On each side of a towed sonar body, an 11 kg side-scan array, 600 mm long, needs a support 137 mm aft of its middle; a ring frame 255 mm further forward is its other support. Four supports a year are wanted. All radii are from the hull's axis. The array is 78 mm wide and bolts to a bar 80 mm wide and 10 mm thick, whose inner face is at 300 mm, on a line 26° below horizontal; the array stands outward from the bar and must go in from outside. The nearest structure is a 40 mm square aluminium tube running fore and aft, centred 336 mm out and 40 mm down. The plastic skin's inside is at 375.5 mm and shrinks inward by 1.8 mm at depth. Aim matters more than strength: with its bar, the array weighs about 12 kg, and a crane snatch reaches 2.5 g.

About half of 12 × 9.81 × 2.5 = 294 N lands here, so stiffness and a true angle decide the shape. I cut it from 12 mm 5052-H32 plate, which welds well and resists seawater; the laser sets the 26° seat without machining.

The plate is a sector from the horizontal down to 42°, between radii of 262 and 373 mm. The outer edge leaves 2.5 mm to the skin, more than its shrinkage. A square hole closes right round the tube, with 0.15 mm a side, so the weld cannot let the plate tilt about one face.

An 80.3 mm notch, open outwards, seats the bar and lets the array in. Behind it 38 mm of plate remains, and at least 44 mm between notch and tube hole.

The model, in FreeCAD:

```python
"""Array gusset."""

import math
import FreeCAD as App
import Part
from FreeCAD import Vector

HULL_R, SKIN = 385, 9.5  # 3/8 inch sheet
SKIN_GAP = 2.5
ARRAY_H = 74
ARRAY_DIP = 26
ARRAY_FACE_R = 384
FRAME_R = HULL_R - SKIN - SKIN_GAP
FRAME_T = 12
FIT = 0.15
RAIL = 40
RAIL_CORNER = 4
SIDE_RAIL = (336, -40)
BACKING_W = 80
BACKING_T = 10
GUSSET_R, GUSSET_ANGLE = 262, 42

ARRAY_BACK_R = ARRAY_FACE_R - ARRAY_H


def polar(radius, degrees):
    """A point on the gusset's back face."""
    a = math.radians(degrees)
    return Vector(-FRAME_T / 2, radius * math.cos(a), radius * math.sin(a))


def rail_hole():
    y, z = SIDE_RAIL
    size = RAIL + 2 * FIT
    hole = Part.makeBox(FRAME_T, size, size, Vector(-FRAME_T / 2, y - size / 2, z - size / 2))
    corners = [e for e in hole.Edges if e.BoundBox.XLength > FRAME_T / 2]
    return hole.makeFillet(RAIL_CORNER, corners)


def array_notch():
    width = BACKING_W + 2 * FIT
    corner = Vector(-FRAME_T / 2, ARRAY_BACK_R - BACKING_T - FIT, -width / 2)
    notch = Part.makeBox(FRAME_T, 2 * ARRAY_H, width, corner)
    notch.rotate(Vector(0, 0, 0), Vector(1, 0, 0), -ARRAY_DIP)
    return notch


outer = [polar(FRAME_R, a) for a in (0, -GUSSET_ANGLE / 2, -GUSSET_ANGLE)]
inner = [polar(GUSSET_R, a) for a in (-GUSSET_ANGLE, -GUSSET_ANGLE / 2, 0)]
profile = Part.Wire([
    Part.Arc(*outer).toShape(),
    Part.LineSegment(outer[-1], inner[0]).toShape(),
    Part.Arc(*inner).toShape(),
    Part.LineSegment(inner[-1], outer[0]).toShape(),
])
gusset = Part.Face(profile).extrude(Vector(FRAME_T, 0, 0))
gusset = gusset.cut(rail_hole())
gusset = gusset.cut(array_notch())

result = gusset.removeSplitter()
Part.show(result)
```
